Each leg of a cart's handle is a steel tube, 28.6 mm outside and 23.6 mm inside, held in the frame by two M6 bolts that enter from one side, 16 and 62 mm from the tube's end. The far side can't be reached, so something inside the tube must hold the bolts. With 300 N at one end of the hand grip, 137 mm from the tube's end, the bolts of the nearer leg carry 430 and 690 N across their axes. The tube must not be crushed when they are tightened. An M3 ring terminal for a sensing lead is fixed at the tube's end. With two legs per cart, 1,600 pieces are made a year.

Nuts inside a tube can't be held, and a 2.5 mm wall gives M6 only a couple of turns. A solid plug solves both: it carries the threads and backs the tube against crushing.

It is turned from 6061-T6 bar, 23.4 mm across, which leaves about 0.1 mm all round for adhesive. The body is 74 mm long, so 9 mm of metal remain beyond the far thread. Both M6 threads are cut from the side, 16 mm deep, and stay blind. That is more than twice the screw's diameter, as aluminium threads like it.

A flange, 26 mm across and 2 mm thick, stops on the tube's end and sets the depth; a jig lines the threads up with the tube's holes while the adhesive cures. The end face has an M3 thread 7 mm deep for the terminal, short enough to stay clear of the first cross hole.

The model, in CadQuery:

```python
"""Handle plug."""

import math
import cadquery as cq

HANDLE_BOLTS = (16, 62)
HANDLE_PLUG = [(26, -2, 0), (23.4, 0, 74)]
PLUG_THREAD = 16
LUG_THREAD = 7
PITCH = {3: 0.5, 4: 0.7, 5: 0.8, 6: 1, 12: 1.75}


def tan(degrees):
    return math.tan(math.radians(degrees))


def spun(profile):
    """(radius, height) points turned about the Z axis."""
    return cq.Workplane("XZ").polyline(profile).close().revolve(360, (0, 0, 0), (0, 1, 0))


def tapped(d, at, way, depth):
    """A blind thread, with its drilled hole and the drill's point."""
    r, deep = (d - PITCH[d]) / 2, depth + 3 * PITCH[d]
    tool = spun([(0, 0), (d / 2, 0), (d / 2, depth), (r, depth), (r, deep), (0, deep + r / tan(59))])
    return tool.val().moved(cq.Plane(origin=at, normal=way).location)


def stepped(steps, edge=0.3):
    """The (radius, height) profile of a shaft from (diameter, from, to) steps, with both ends chamfered."""
    points = [(d / 2, z) for d, z0, z1 in steps for z in (z0, z1)]
    (r0, z0), (r1, z1) = points[0], points[-1]
    return [(0, z0), (r0 - edge, z0), (r0, z0 + edge), *points[1:-1], (r1, z1 - edge), (r1 - edge, z1), (0, z1)]


def make_handle_plug():
    """Closes the tube's end and takes the threads of its two bolts, and of the lug's screw."""
    plug = spun(stepped(HANDLE_PLUG, 0.5))
    for s in HANDLE_BOLTS:
        plug = plug.cut(tapped(6, (HANDLE_PLUG[1][0] / 2, 0, s), (-1, 0, 0), PLUG_THREAD))
    return plug.cut(tapped(3, (0, 0, HANDLE_PLUG[0][1]), (0, 0, 1), LUG_THREAD))


result = make_handle_plug()
```
